- What it does: gives the open foot of a lamp pole a thread, so that one bolt can hold the pole down.
- Pole: mild steel tube, 22 mm outside, 19 mm bore. Its lower end stands 8 mm above the floor of the socket that takes it.
- Socket: 22.3 mm bore, flat floor with an 11 mm hole in the middle.
- Bolt: M10, from below, reaching 20 mm above the socket's floor and pulling with 10 kN.
- The plug must never turn in the tube or pull out. Pole and plug are coated together afterwards.
- 3,000 pieces each year.

The bolt's 10 kN should not pass through the joint between plug and tube. So the plug has a head, 21.6 mm across and 8 mm high, that stands on the socket's floor itself. Its face outside the 11 mm hole is about 207 mm², which makes 48 MPa. The joint to the tube then carries only the pole's own loads.

That joint is a weld, so the material is S235, like the tube. The head's upper edge has a 1 mm chamfer, which forms a groove for the bead against the tube's end. The head is smaller than the tube, so a dressed weld still enters the socket.

A spigot of 18.6 mm centres the plug over 20 mm of the tube's bore, and its end is chamfered to lead in. The M10 thread runs right through the 28 mm length and holds the bolt over nearly 20 mm. The plug is turned from bar.

CAD program (FreeCAD, mm):

```python
"""Pole plug."""

import FreeCAD as App
import Part
from FreeCAD import Vector

BOLT_D = 10
PLUG_D, PLUG_HEAD_D, PLUG_L, PLUG_HEAD_H = 18.6, 21.6, 28, 8

head, spigot = PLUG_HEAD_D / 2, PLUG_D / 2

# (radius, z) corners, turned about z
corners = [
    (BOLT_D / 2, 0),
    (head - 1, 0),
    (head, 1),
    (head, PLUG_HEAD_H - 1),
    (head - 1, PLUG_HEAD_H),
    (spigot, PLUG_HEAD_H),
    (spigot, PLUG_L - 1),
    (spigot - 1, PLUG_L),
    (BOLT_D / 2, PLUG_L),
]
profile = Part.makePolygon([Vector(r, 0, z) for r, z in corners + corners[:1]])
result = Part.Face(profile).revolve(Vector(0, 0, 0), Vector(0, 0, 1), 360)

Part.show(result)
```
